- Supports one end of a bench on a picnic table, and must spread outward towards the ground to match neighbouring furniture.
- Datum: centre of the leg's foot, at ground level. "Inboard" is towards the table's middle.
- Foot: stands on a plate, top face 5 mm up.
- Inboard face: a cross member 40 mm wide and 70 mm high butts on square, centred 40 mm up. Weld gas must escape into it.
- Head: level, 406 mm up, centred 80 mm inboard, under a steel angle whose inboard end is at 125 mm. The angle's web lies on the side towards the table's end, 20 mm from the leg's centre plane; inside fold radius 5 mm.
- Opposite side: a 50 mm square rail butts on, centred 200 mm up.
- Load: 1,500 N down, 127 mm outboard.
- Outdoors in wet grass, so the hollow must stay closed.
- 400 a year of this hand.

A straight slanted leg would meet the cross member at an angle. One bend avoids that: the lowest 183 mm stands plumb, then the leg leans 25 degrees inboard to reach its head.

The load's lever at the head is 127 + 80 = 207 mm, so the moment is 310 Nm. S235 tube, 70 x 40 x 3 mm, with its deep side in the plane of the bend, carries this at 29 MPa against a yield of 235. The bend's centreline radius is 210 mm, three times the depth.

After bending, the head is mitred level. It is then 77 mm long and leaves nearly 7 mm of the angle inboard for the weld. A 5 mm bevel on the web side clears the fold. The rail meets the start of the bend, where the leg has shifted only 3 mm, so it still lands on the flat side. A 6 mm hole, 35 mm above the leg's foot, vents into the cross member and is hidden by it.

The model, in CadQuery:

```python
"""Leg. The origin is the centre of its foot, on the plate, 5 mm above the ground; inboard is -y, the table's end is +x."""

from math import cos, radians, sin, tan
import cadquery as cq

SEAT_Z = 445
PLANK_T = 34
TUBE_D = 70
TUBE_W = 40
TUBE_R = 6
WALL = 3
LEG_LEAN, LEG_BEND_R, KNEE_Z = 25, 3 * TUBE_D, 235  # the leg's two straights cross at the knee
MITRE_STOCK = 2  # left on the bent leg for its mitre
VENT_D = 6
ANGLE_T = 5
FOLD_R = 5
RELIEF = FOLD_R  # bevel on the leg's head, which clears the angle's fold
FOOT_T = 5
SEAT_UNDER = SEAT_Z - PLANK_T
LEG_H = SEAT_UNDER - ANGLE_T - FOOT_T
KNEE_H = KNEE_Z - FOOT_T
BEND_TANGENT = LEG_BEND_R * tan(radians(LEG_LEAN / 2))
LEG_PLUMB = KNEE_H - BEND_TANGENT
LEG_SLANT = (LEG_H - KNEE_H) / cos(radians(LEG_LEAN)) - BEND_TANGENT + TUBE_D / 2 * tan(radians(LEG_LEAN)) + MITRE_STOCK
LEG_VENT_Z = TUBE_D / 2


def tube_section(width, height):
    bore = cq.Sketch().rect(width - 2 * WALL, height - 2 * WALL).vertices().fillet(TUBE_R - WALL)
    return cq.Sketch().rect(width, height).vertices().fillet(TUBE_R).reset().face(bore, mode="s")


def relief_plane(head_z, side):
    """Cuts the edge of a tube's head on its +x or -x side."""
    return cq.Plane(origin=(side * TUBE_W / 2, 0, head_z - RELIEF), xDir=(0, 1, 0), normal=(side, 0, 1))


side = 1

section = tube_section(TUBE_W, TUBE_D)
lean = radians(LEG_LEAN)
slant_plane = cq.Plane(
    origin=(0, LEG_BEND_R * (cos(lean) - 1), LEG_PLUMB + LEG_BEND_R * sin(lean)),
    xDir=(1, 0, 0),
    normal=(0, -sin(lean), cos(lean)),
)

plumb = cq.Workplane("XY").placeSketch(section).extrude(LEG_PLUMB)
bend = (
    cq.Workplane("XY", origin=(0, 0, LEG_PLUMB))
    .placeSketch(section)
    .revolve(LEG_LEAN, (0, -LEG_BEND_R, 0), (1, -LEG_BEND_R, 0))
)
slant = cq.Workplane(slant_plane).placeSketch(section).extrude(LEG_SLANT)

leg = plumb.union(bend).union(slant)
leg = leg.copyWorkplane(cq.Workplane("XY", origin=(0, 0, LEG_H))).split(keepBottom=True)
leg = leg.copyWorkplane(cq.Workplane(relief_plane(LEG_H, side))).split(keepBottom=True)

# vent into the cross member
vent = cq.Workplane("XZ", origin=(0, 0, LEG_VENT_Z)).circle(VENT_D / 2).extrude(TUBE_D)
leg = leg.cut(vent)

result = leg
```
